This screw works the wire clamp of a circuit breaker terminal: it turns in place, its tip bearing on a copper tongue, and draws a threaded steel cage up to 7.2 mm forward. The cage has an M5 x 0.8 thread about 4 mm long, which starts right in front of the tongue when the terminal is open. All distances run forward from the tongue's front face. A plastic collar with a 5.4 mm bore ends at 23.85 mm, and from there a head pocket of 8.7 mm diameter reaches to 27.65 mm, where a 7.7 mm hole lets in a size 2 cross driver. The electrician tightens to 2 Nm, about 2,000 N of thrust, and the screw must never fall out or press that thrust into the plastic. Each breaker has six, so plan for 3 million a year.

Thrust belongs on the copper tongue, so the length under the head matters most. At 24 mm the tip touches the tongue while the head still stands 0.15 mm clear of the plastic collar.

The head is 8.4 mm across and 3.5 mm high. It cannot pass the 7.7 mm driver hole, so the screw stays captive when the clamp is backed off, and it has about 0.4 mm of play before its rounded edge meets the hole. Nine turns move the cage its full 7.2 mm.

The screw is cold headed from 23MnB4 with its recess, thread rolled, hardened and zinc plated. Tightening twists the 4 mm thread core to about 16 x 2,000 / (π x 4³) = 159 MPa, and the thrust adds 2,000 / 14.2 = 141 MPa near the tip.

The cross recess is 5 mm across and 2.5 mm deep, which leaves 1 mm of head below it, above the solid shank. A slot 1.1 mm wide and 1.2 mm deep across the head also takes a flat blade.

The part in CadQuery (millimetres):

```python
"""Terminal screw. Z runs forward from the underside of the head; the tongue's front face is at z = -24."""

import math

import cadquery as cq

SCREW_D = 5
SCREW_L = 24
HEAD_D = 8.4
HEAD_H = 3.5
CROSS_L, CROSS_W, CROSS_CORE, CROSS_DEPTH, SLOT_DEPTH = 5, 1.1, 2.4, 2.5, 1.2


def cross_recess():
    core = CROSS_CORE / math.sqrt(2) + 0.6  # over the small points between the wings
    return (  # PZ2 with straight flanks
        cq.Sketch()
        .rect(CROSS_L, CROSS_W)
        .rect(CROSS_W, CROSS_L)
        .rect(core, core)
        .clean()
    )


head = cq.Workplane("XY").circle(HEAD_D / 2).extrude(HEAD_H).faces(">Z").edges().fillet(1)
shank = cq.Workplane("XY").circle(SCREW_D / 2).extrude(-SCREW_L)

top = cq.Workplane("XY", origin=(0, 0, HEAD_H))
recess = top.placeSketch(cross_recess()).extrude(-CROSS_DEPTH)
slot = top.box(2 * HEAD_D, CROSS_W, 2 * SLOT_DEPTH)

result = head.union(shank).cut(recess).cut(slot)
```
